- Hollow output shaft of a welding robot's wrist; the torch bolts to its face and a cable up to 40 mm thick passes through it.
- Datum: the tool face, distances backwards along the axis.
- Tool: ISO 9409-1-63-4-M6, that is four M6 and a 6 mm dowel hole on 63 mm, centred on an 80 mm outside diameter.
- Two angular contact bearings, 70 x 90 x 10, at 24 to 34 and 56 to 66 mm, with an inner and an outer spacer between. Behind them a second inner spacer, 22 mm long, and a 0.5 mm shim reach to the ring gear.
- Seals: 75 x 90 x 8 at 10 to 18 mm, and 55 x 63 x 5 at 108 to 113 mm.
- A bevel ring gear, bored 70 and 55 mm, drives it from behind. Its eight M3 screws on 62 mm must also clamp the bearings' inner rings. Its back face lies at 88.5 mm.
- Load: 15 kg, 100 mm in front and 50 mm aside; 30 N m peak torque, 520 deg/s.
- 400 a year.

Every seat on this shaft is round and on one axis, so it is turned from tube. Heat-treated 42CrMo4 gives the M6 and M3 threads strength in thin walls and a sound surface for the seal lips.

The bore is 50 mm, which leaves the cable 5 mm all round. Outside, the diameters step down from the tool: 80 mm for centring, 75 mm under the front seal, 70 mm for the bearings and 55 mm at the nose, where the wall is 2.5 mm. Bearings, spacers and gear all go on from behind.

The step from 75 to 70 mm is the bearings' shoulder. The 70 mm part ends 3.4 mm inside the ring gear's 4 mm recess. The gear therefore never touches the shaft's step, and its screws squeeze the inner rings instead.

The screws pass the torque by clamping: it goes by friction through the spacers and inner rings to the shoulder, at a mean radius of 36 mm. That is 30/0.036 = 830 N of friction, which at a coefficient of 0.1 takes 8,300 N of clamping, or 1,040 N for each of the eight. An M3 of grade 12.9 can be tightened to over 3,000 N, so they hold. Between the M6 threads and the 75 mm seal surface 3 mm of wall remains.

The model, in OpenSCAD:

```openscad
// Tool flange. Its z runs along the shaft toward the tool, from the wrist's bend axis; the tool face lies at z = 192.

$fn = 96;
eps = 0.01;

FLANGE_X = 192;  // bend axis to the flange's face
LEAD_IN = 0.5;
PITCH = [[3, 0.5], [4, 0.7], [5, 0.8], [6, 1], [8, 1.25], [10, 1.5], [12, 1.75], [16, 2]];
POINT = 140;  // drill point
SPIGOT = 2;
BORE = 50;  // the torch cable's way
BARREL_X0 = 77;
BARREL_X1 = 170;
FLANGE_BEARING = [70, 90, 10];  // two 71814, back to back
FLANGE_SEAL = [75, 90, 8];
SPACER = 22;
PRELOAD = 0.02;  // the inner spacer is so much shorter than the outer
SHIM = 0.5;  // the shim sets the bevel ring
NOSE_SEAL = [55, 63, 5];
CAP_T = 12;
FLANGE_D = 80;

BEARING_X1 = BARREL_X1 - SPIGOT;
BEARING_X = BEARING_X1 - 2 * FLANGE_BEARING[2] - SPACER;  // the rear bearing's back, where its outer ring meets a shoulder of the housing
C = LEAD_IN;
RING_BACK = BEARING_X + 2 * PRELOAD - SPACER - SHIM;  // the bevel ring's back
CAP_X1 = BARREL_X1 + CAP_T;
FLANGE_BACK = RING_BACK - 3.4;  // the ring stops 0.6 short of the flange's step, so its screws clamp the inner rings
RING_GEAR_PCD = 62;

// Half a section about the z axis, from [r, z] or [r, z, chamfer]
TOOL_FLANGE = [
    [BORE / 2, BARREL_X0, C],
    [NOSE_SEAL[0] / 2, BARREL_X0, 1],
    [NOSE_SEAL[0] / 2, FLANGE_BACK],
    [FLANGE_BEARING[0] / 2, FLANGE_BACK, C],
    [FLANGE_BEARING[0] / 2, BEARING_X1],
    [FLANGE_SEAL[0] / 2, BEARING_X1, C],
    [FLANGE_SEAL[0] / 2, CAP_X1 + 2],
    [FLANGE_D / 2, CAP_X1 + 2],
    [FLANGE_D / 2, FLANGE_X, C],
    [BORE / 2, FLANGE_X, 1]
];

function chamfered(points) =
    let (n = len(points))
    [for (i = [0 : n - 1])
        let (p = points[i], corner = [p[0], p[1]])
        each (len(p) > 2
            ? [for (step = [n - 1, 1])
                let (q = points[(i + step) % n], edge = [q[0], q[1]] - corner)
                corner + edge * p[2] / norm(edge)]
            : [corner])];

function drill_shape(d, depth) = [[d / 2, -depth], [0, -depth - d / 2 / tan(POINT / 2)]];

module ring(pcd, count, start = 0) {
    for (k = [0 : count - 1])
        rotate([0, 0, start + 360 * k / count])
            translate([pcd / 2, 0, 0])
                children();
}

// Holes go down from z = 0
module tap(d, depth) {
    pitch = lookup(d, PITCH);
    core = d - pitch;
    rotate_extrude()
        polygon(concat(
            [[0, eps], [d / 2, eps], [d / 2, -depth], [core / 2, -depth]],
            drill_shape(core, depth + 3 * pitch)));
}

module ream(d, depth) {
    rotate_extrude()
        polygon(concat(
            [[0, eps], [d / 2, eps], [d / 2, -depth], [d / 2 - 0.1, -depth]],
            drill_shape(d - 0.2, depth + 1)));
}

difference() {
    rotate_extrude($fn = 192)
        polygon(chamfered(TOOL_FLANGE));

    // tool screws: ISO 9409-1-63-4-M6, centred by its outside of 80
    translate([0, 0, FLANGE_X])
        ring(63, 4, 45)
            tap(6, 12);

    // tool dowel: at the shaft's zero position it stands in line with a pin hole in the cap that closes the housing round the shaft
    translate([0, 0, FLANGE_X])
        ring(63, 1)
            ream(6, 7);

    // gear screws
    translate([0, 0, FLANGE_BACK])
        rotate([180, 0, 0])
            ring(RING_GEAR_PCD, 8)
                tap(3, 5);
}
```
